Around a 3 mm quartz capillary, one part must hold the lenses and filters of a flow cytometer in the dark, 400 a year. With radii from the capillary's axis, heights from the base plate and all light at height 28, lasers enter from -y through a 10 mm lens tube ending at radius 26 and sliding 1 mm; 8 mm scatter barrels start at radius 11 along +y and -x; at 42, 138, 222 and 318° follow an 8 mm lens barrel from 8.4 to 14.8, a 5.8 x 15.8 filter holder at 18, lifted out by hand against an M4 ball plunger on its outer side (4.8 anticlockwise of the channel's axis, seen from above, at height 35.5), a 10 mm lens insert from 23 and a detector at 33, with M3 screws at heights 10 and 18. A cell, 20 across and 21 high, enters from below, with M3 screws at ±(9.5, 9.5) and hose fittings toward -y at 8.5 and +x at 12.5; a cap on top has a 10 mm pilot and M3 screws at x ±9.5; the plate's M3 threads are at (±12.5, ±35).

The seats for cell, cap, lens barrels and filters are cut in one solid, so they keep their places to each other. It is milled from 6061-T6 and anodised black, which swallows stray light.

The body is 63 x 60 x 40 mm, with its corners cut flat 33 mm from the axis, square to the four colour channels. Each channel steps from 10 to 8 to 5 mm toward the centre. The 8 mm step stops the lens barrel at 8.4, and the 5 mm opening there takes in light within atan(2.5 / 8.4) = 17° of the axis. M3 threads from above lock the barrels.

The filter slots are 6 x 16 and open upward. One corner has a larger radius than the others, so a holder fits only one way round.

A 15 mm well round the capillary ends at height 34. Above it a 3.4 mm hole leads to the cap's recess and clears the quartz by 0.2 mm. A foot 5 mm thick carries the screws to the plate.

The model, in CadQuery:

```python
"""Optical block."""

import cadquery as cq

CLEAR = {2.5: 2.9, 3: 3.4, 4: 4.5, 5: 5.5}
BEAM, BLOCK, ARM_FACE, ARMS = 28, (63, 60, 40), 33, (-42, 42, 138, 222)
FOOT_T = 5
BLOCK_SCREWS = [(x, y) for x in (-12.5, 12.5) for y in (-35, 35)]
APERTURE = 5
FOCUS = 8.4
SCATTER_R = 11
LENS_BARREL = (8, 6.4)
LENS_LOCK = 12.3
SCATTER_LOCK = 22
FILTER_R = 18
FILTER_SLOT = (6, 16)
SLOT_FLOOR = 20.5
DETENT = (4.8, 35.5)
BARREL = 10
TRAP_L = 10
MOUNT_SCREWS = (10, 18)
TUBE_ENDS = (-57, -26)
FOCUS_TRAVEL = 1
CELL_D = 20
CELL_TOP = 21
SHEATH_Z, PURGE_Z, FOOT_NOTCH = 8.5, 12.5, 16  # the cell's ports, and room for a spanner
CELL_SCREWS = [(-9.5, -9.5), (9.5, 9.5)]
CAP_SCREWS = [(-9.5, 0), (9.5, 0)]
CAP_PILOT = (10, 2)
WELL = 15
WELL_TOP = 34
CAPILLARY = 3
GLASS_WAY = CAPILLARY + 0.4

wide, deep, high = BLOCK


def filter_slot():
    """One wide corner lets the holder in one way round."""
    return (
        cq.Workplane(origin=(FILTER_R, 0, SLOT_FLOOR))
        .rect(*FILTER_SLOT)
        .extrude(high)
        .edges("|Z and (<X or >Y)")
        .fillet(2.05)
        .edges("|Z and >X and <Y")
        .fillet(3.8)
    )


body = cq.Workplane().rect(wide, deep).extrude(high)
for angle in ARMS[:2]:
    body = body.intersect(
        cq.Workplane()
        .rect(2 * ARM_FACE, 100)
        .extrude(high)
        .rotate((0, 0, 0), (0, 0, 1), angle)
    )

notch = (
    cq.Workplane(origin=(0, -deep / 2 - 10, 0))
    .rect(FOOT_NOTCH, 20)
    .extrude(FOOT_T)
    .edges("|Z")
    .fillet(3)
)
foot = (
    body.intersect(cq.Workplane().rect(100, 100).extrude(FOOT_T))
    .union(cq.Workplane().rect(36, 80).extrude(FOOT_T).edges("|Z").fillet(2))
    .edges("|Z")
    .filter(lambda e: abs(e.Center().x) < 20 and abs(e.Center().y) < deep / 2 - 0.1)
    .fillet(8.5)
    .cut(cq.Workplane().pushPoints(BLOCK_SCREWS).circle(CLEAR[3] / 2).extrude(FOOT_T))
    .cut(notch)
)
block = body.union(foot)

arm = (
    cq.Workplane("YZ", origin=(ARM_FACE, 0, 0))
    .pushPoints([(0, BEAM)])
    .circle(BARREL / 2)
    .extrude(-TRAP_L)
    .pushPoints([(0, BEAM)])
    .circle(LENS_BARREL[0] / 2)
    .extrude(-(ARM_FACE - FOCUS))
    .pushPoints([(0, BEAM)])
    .circle(APERTURE / 2)
    .extrude(-(ARM_FACE - 7))
    .pushPoints([(0, z) for z in MOUNT_SCREWS])
    .circle(3 / 2)
    .extrude(-8)
    .pushPoints([DETENT])
    .circle(4 / 2)
    .extrude(-(ARM_FACE - FILTER_R))
    .union(cq.Workplane(origin=(LENS_LOCK, 0, BEAM)).circle(3 / 2).extrude(high - BEAM))
    .union(filter_slot())
)
for angle in ARMS:
    block = block.cut(arm.rotate((0, 0, 0), (0, 0, 1), angle))

# forward and side scatter
for plane, way, face in ("ZX", (0, 1), deep / 2), ("ZY", (-1, 0), wide / 2):
    block = (
        block.copyWorkplane(cq.Workplane(plane, origin=(way[0] * face, way[1] * face, 0)))
        .pushPoints([(BEAM, 0)])
        .hole(LENS_BARREL[0], face - SCATTER_R)
        .pushPoints([(BEAM, 0)])
        .hole(APERTURE, face - 7)
        .copyWorkplane(cq.Workplane("XY", origin=(0, 0, high)))
        .pushPoints([(way[0] * SCATTER_LOCK, way[1] * SCATTER_LOCK)])
        .hole(3, high - BEAM)
    )

block = (
    block.copyWorkplane(cq.Workplane("XZ", origin=(0, -deep / 2, 0)))
    .pushPoints([(0, BEAM)])
    .hole(BARREL, deep / 2 + TUBE_ENDS[1] + FOCUS_TRAVEL)
    .pushPoints([(0, BEAM)])
    .hole(4.5, deep / 2 - 7)
    .pushPoints([(0, SHEATH_Z)])
    .hole(7.5, 24)
    .copyWorkplane(cq.Workplane("YZ", origin=(wide / 2, 0, 0)))
    .pushPoints([(0, PURGE_Z)])
    .hole(7.5, 24)
    .copyWorkplane(cq.Workplane("YX"))
    .pushPoints([(0, 0)])
    .hole(CELL_D, CELL_TOP)
    .pushPoints([(0, 0)])
    .hole(WELL, WELL_TOP)
    .pushPoints([(y, x) for x, y in CELL_SCREWS])
    .hole(3, 9)
    .copyWorkplane(cq.Workplane("XY", origin=(0, 0, high)))
    .pushPoints([(0, 0)])
    .hole(*CAP_PILOT)
    .pushPoints([(0, 0)])
    .hole(GLASS_WAY, high)
    .pushPoints(CAP_SCREWS)
    .hole(3, 7.8)
)

result = block
```
